A welding head stands on two upright plates, and each plate needs two braces where it meets the deck. That makes four a machine and 120 a year, all alike.

The brace sits in the right angle between the deck's top and the upright's inner face. Measured from that corner:

- The upright is held by two M5 screws, 24 and 63 mm up, which reach 9 mm past its inner face.
- The deck is held by one M6 screw from below, 24 mm from the upright, which reaches 15 mm above the deck.

A stalled slide drive pushes the upright square to its face with 360 N, 195 mm above the deck. Allow for the two braces taking all of it, half each. The upright must stay square, since it carries guide shafts.

A carriage runs past 58 mm from the upright's inner face. The machine stands on a bench in room air; dry nitrogen is blown only at the weld.

Each gusset may have to take 360 N × 195 mm / 2 = 35 N m at the foot. That moment shrinks with height, so the shape is a tapered block: 38 mm wide at the deck, 4 mm at the top, 99 mm high. The foot leaves the carriage 20 mm of room.

It is milled from 6061-T6 and black anodised. The two faces that meet deck and upright must be square to each other, because they set the upright's angle; milling gives that without a weld to distort it.

The thickness is 13 mm. The M6 thread runs up into the foot and has 3.5 mm of metal on each side.

At the upper M5 screw the taper still leaves 16 mm of width, enough for a blind thread 10.5 mm deep. All three threads are blind and longer than the screws' reach, so the screws clamp before they bottom.

The outline is the same from both sides, so one part serves both uprights.

The model, in CadQuery:

```python
"""Gusset."""

import cadquery as cq

DECK_Z = 96
UPRIGHT_T = 13
GUSSET_BOLTS = (120, 159)
GUSSET_W = 38
GUSSET_H = 99
GUSSET_TOP = 4
GUSSET_FOOT = 24
PITCH = {3: 0.5, 4: 0.7, 5: 0.8, 6: 1, 8: 1.25}


def drill(body, plane, places, d, deep):
    holes = cq.Workplane(plane).pushPoints(places).circle(d / 2).extrude(deep)
    return body.cut(holes)


def tap(body, plane, places, m, deep):
    """Blind threads, with the core hole two pitches deeper."""
    body = drill(body, plane, places, m, deep)
    return drill(body, plane, places, m - PITCH[m], deep + 2 * PITCH[m])


gusset = (
    cq.Workplane("XZ")
    .polyline([(0, 0), (GUSSET_W, 0), (GUSSET_TOP, GUSSET_H), (0, GUSSET_H)])
    .close()
    .extrude(UPRIGHT_T / 2, both=True)
)
gusset = tap(gusset, "YZ", [(0, z - DECK_Z) for z in GUSSET_BOLTS], 5, 10.5)
gusset = tap(gusset, "XY", [(GUSSET_FOOT, 0)], 6, 17)

result = gusset
```
